A drone of up to 3.5 kg stands on four legs; design one. Each craft takes two of these and two mirrored, so 40 of each a year. Datum: middle of the foot at ground level, x outboard, y up.

- The hub's floor plate is 2 mm thick, its underside at y = 145. Its rim is at x = -43, and the plate extends inboard from there.
- A block on the plate offers M3 threads, 5 mm long, at x = -76 and -50, y = 158, facing the leg's side. Beyond the block's face there is 4.9 mm of room before the next hub panel.
- The foot rests at y = 7 in a runner with a cheek 17 mm high. An M3 screw crosses at y = 12.
- A sensor hangs inboard. Up to y = 100, stay outboard of x = -20.

A hard landing pushes up with 100 N at the foot. Grass, gravel, dry weather.

Screws in the block would take the landing at a poor lever, so the leg's head forks over the plate's rim instead. A jaw bears from below, and a 12 mm heel presses on top further in. With 43 mm from foot to rim and 35 mm from rim to heel, 100 N gives about 125 N at the heel and 225 N at the jaw. Between them the fork is relieved by 1.6 mm, so it slides on easily.

The neck beside the jaw is weakest: 125 N x 43 mm over a section of 4 x 13.9 mm is about 42 MPa. Phenolic laminate bears roughly 100 MPa. Its 4 mm fits the 4.9 mm gap, provided that the screw heads are sunk flush.

The shin is upright to 85 mm, clear of the sensor, and then leans in by 28°. Fourteen slots lighten it and leave 3.25 mm rails in the shin.

Everything is drilled, routed and countersunk from one side, in one set-up.

CAD program (CadQuery, mm):

```python
"""Leg. Lies flat: x outward from the middle of the foot, y up from the floor."""

import math
import cadquery as cq

FLOOR_Z = 145  # underside of the hub
PLATE_T = 2
FLOOR_TOP = FLOOR_Z + PLATE_T
M3_CLEAR = 3.4
SUNK_HEAD = 6.72  # ISO 10642 M3
LEG_W = 17
LEG_T = 4
KNEE_Z = 85
LEG_LEAN = 28
LEG_BLOCK = (34, 8, 16)  # beside the leg's head
LEG_PEG = (-63, -(LEG_T + LEG_BLOCK[1]) / 2)  # the block's middle, from the middle of the foot
BLOCK_PITCH, BLOCK_SIDE_Z = 26, 11
LEG_SCREWS = [(LEG_PEG[0] + side * BLOCK_PITCH / 2, LEG_PEG[1]) for side in (-1, 1)]
HEAD_SCREWS = [(x, FLOOR_TOP + BLOCK_SIDE_Z) for x, _ in LEG_SCREWS]
JAW_TIP, JAW_ROOT = -54, -41  # the head forks over the floor plate's rim, so that a landing bears on jaw and heel and not on the screws
JAW_T, JAW_Z, JAW_MOUTH = 4, 132, 3.6
LEG_HEEL, HEEL_L = -84, 12
RUNG_PITCH = 8.6
SLOT = (10.5, 4.2, 1.6)  # length, width and corner radius
SHIN_SLOTS, SHIN_SLOT_Z = 8, 19.5
THIGH_SLOTS, THIGH_SLOT_Z = 6, 95
THIGH_SLOT_TILT = -15
RUNNER_H = 7
SHOE_SCREW_Z = 12


def tan(degrees):
    return math.tan(math.radians(degrees))


def leg_middle(z):
    """The leg's centre line, outward from the middle of its foot."""
    return -max(z - KNEE_Z, 0) * tan(LEG_LEAN)


def rounded_outline(corners):
    """A sketch through (x, y, corner radius)."""
    points = [(x, y) for x, y, _ in corners]
    outline = cq.Sketch().polygon(points + points[:1])
    for x, y, r in corners:
        if r:
            outline = outline.vertices(cq.selectors.NearestToPointSelector((x, y, 0))).fillet(r).reset()
    return outline


LEG_CROWN, JAW_ROOF = FLOOR_TOP + LEG_BLOCK[2], FLOOR_Z + JAW_MOUTH
LEG_OUTLINE = [(LEG_W / 2, RUNNER_H, 0), (LEG_W / 2, KNEE_Z, LEG_W / 2), (leg_middle(LEG_CROWN) + LEG_W / 2, LEG_CROWN, LEG_T), (LEG_HEEL, LEG_CROWN, LEG_T), (LEG_HEEL, FLOOR_TOP, 1),
               (LEG_HEEL + HEEL_L, FLOOR_TOP, 0), (LEG_HEEL + HEEL_L + LEG_T, JAW_ROOF, LEG_T), (JAW_ROOT, JAW_ROOF, 1.7), (JAW_ROOT, FLOOR_Z, 1.7), (JAW_TIP, FLOOR_Z, 1), (JAW_TIP, FLOOR_Z - JAW_T, 1),
               (leg_middle(JAW_Z) - LEG_W / 2, JAW_Z, LEG_T), (-LEG_W / 2, KNEE_Z, LEG_W / 2), (-LEG_W / 2, RUNNER_H, 0)]
LEG_SLOTS = [(leg_middle(first + k * RUNG_PITCH), first + k * RUNG_PITCH, tilt) for count, first, tilt in ((SHIN_SLOTS, SHIN_SLOT_Z, 0), (THIGH_SLOTS, THIGH_SLOT_Z, THIGH_SLOT_TILT)) for k in range(count)]

slot = cq.Sketch().rect(SLOT[0], SLOT[1]).vertices().fillet(SLOT[2]).reset()
slots = (
    cq.Workplane("XY")
    .placeSketch(*[slot.moved(cq.Location((x, y, 0), (0, 0, 1), tilt)) for x, y, tilt in LEG_SLOTS])
    .extrude(LEG_T)
)

leg = (
    cq.Workplane("XY")
    .placeSketch(rounded_outline(LEG_OUTLINE))
    .extrude(LEG_T)
    .cut(slots)
    .pushPoints([(0, SHOE_SCREW_Z)])
    .circle(M3_CLEAR / 2)
    .cutBlind(LEG_T)
    .faces(">Z")
    .workplane(origin=(0, 0, 0))
    .pushPoints(HEAD_SCREWS)  # flush heads pass between the panels
    .cskHole(M3_CLEAR, SUNK_HEAD, 90)
)

result = leg
```
